Inside a drone's rotor motor, two 12 x 24 x 6 mm ball bearings share one plain 24.02 mm bore, and this part keeps their outer rings apart. A separate sleeve on the shaft, exactly 16 mm long, sets the distance between the inner rings and is clamped hard with them; its 20.4 mm collar turns inside this part. The outer rings are bonded in the bore, and no clamping force may reach the balls. Should the lower bond fail, rotor lift of up to 108 N would pass through this part to the upper ring. We build 800 motors a year.

The length decides whether the bearings survive. If this sleeve were longer than the 16 mm one on the shaft, tightening the shaft would load the balls sideways. I make it 15.9 mm, so the outer rings keep 0.1 mm of freedom until they are bonded.

Its outside is 23.9 mm, which slides into the 24.02 mm bore without sticking. The 21 mm bore leaves 0.3 mm all round the turning collar. The wall is then 1.45 mm, with a mean section of about 102 mm², so 108 N of lift would press it with only 1 MPa. Strength does not choose the material.

I therefore turn it from 6061-T6 tube, which leaves little to bore out, and face it to length. Chamfers of 0.3 mm on the outer edges help it enter the bore.

The part in CadQuery (millimetres):

```python
"""Bearing sleeve. Shorter than the shaft sleeve, so that clamping the inner rings never loads the balls"""

import cadquery as cq

MOUNT_BORE = 21
BEARING_D = 24
BEARING_W = 6
BEARING_FLOAT = 0.1
BEARING_STACK = 28
SLEEVE_PLAY = 0.1
SLEEVE_H = BEARING_STACK - 2 * BEARING_W

result = (
    cq.Workplane("XY")
    .circle((BEARING_D - SLEEVE_PLAY) / 2)
    .extrude(SLEEVE_H - BEARING_FLOAT)
    .edges("%CIRCLE")
    .chamfer(0.3)
    .faces(">Z")
    .workplane()
    .hole(MOUNT_BORE)
)
```
